The main beam of a vacuum lifter is a square tube that also stores vacuum. This part closes its end.

- The tube is of steel, 100 x 100 mm outside with a 5 mm wall and 8 mm outer corner radius, cut square.
- The joint must be airtight for the product's life, against up to 0.85 bar of vacuum inside.
- Nothing, including the joint, may stand out beyond the tube's 100 mm outline.
- The outer face carries a small steel lug, 24 mm wide and 15 mm high, at the middle of its upper edge. A sliding arm is pushed by hand against a screw on the lug.
- Indoor use.
- 200 a year.

An airtight, permanent joint to a steel tube means a weld, so the plate is S355 and is laser-cut. It has no holes.

It measures 96 x 96 mm, 2 mm inside the tube's outline on every side. That leaves a land on the tube's end for a fillet weld that stays within 100 mm. The corner radius is 6 mm, the tube's 8 less the same 2, so the land is equally wide round the corners and the weld can run without a break.

Vacuum hardly loads it: 0.085 MPa on a 90 mm square, held at its edges, gives about 0.31 x 0.085 x 90² / 5² = 9 MPa. The 5 mm thickness instead matches the tube's wall, so that both sides of the weld heat alike, and gives the lug a firm base.

The model, in build123d:

```python
"""Beam end plate."""

import math
from build123d import *

CUT = Mode.SUBTRACT


def tan(angle):
    return math.tan(math.radians(angle))


BEAM = (100, 100, 5, 8)
END_T = 5
END_INSET = 2


def facing(at, along):
    return Plane(origin=at, z_dir=along)


def outline(points, plane=Plane.XZ):
    with BuildSketch(plane) as sketch:
        Polygon(*points, align=None)
    return sketch.sketch


def drill(holes):
    for hole in holes:
        r, depth, mouth = hole["d"] / 2, hole["depth"], facing(hole["at"], hole["along"])
        thread = [(hole["tap"] / 2, 0), (hole["tap"] / 2, hole["tap_depth"]), (r, hole["tap_depth"])] if "tap" in hole else [(r, 0)]
        section = outline([(0, 0), *thread, (r, depth), (0, depth + r * tan(31))], Plane(mouth.origin, mouth.x_dir, -mouth.y_dir))
        revolve(section, Axis(mouth.origin, mouth.z_dir), mode=CUT)


def plate(size, r, cut=(), holes=(), centre=(0, 0)):
    with BuildPart() as part:
        with BuildSketch():
            with Locations(centre):
                RectangleRounded(size[0], size[1], r)
            for x, y, d in cut:
                with Locations((x, y)):
                    Circle(d / 2, mode=CUT)
        extrude(amount=size[2])
        drill(holes)
    return part.part


section = BEAM
thickness = END_T
inset = END_INSET

result = plate((section[0] - 2 * inset, section[1] - 2 * inset, thickness), section[3] - inset)
```
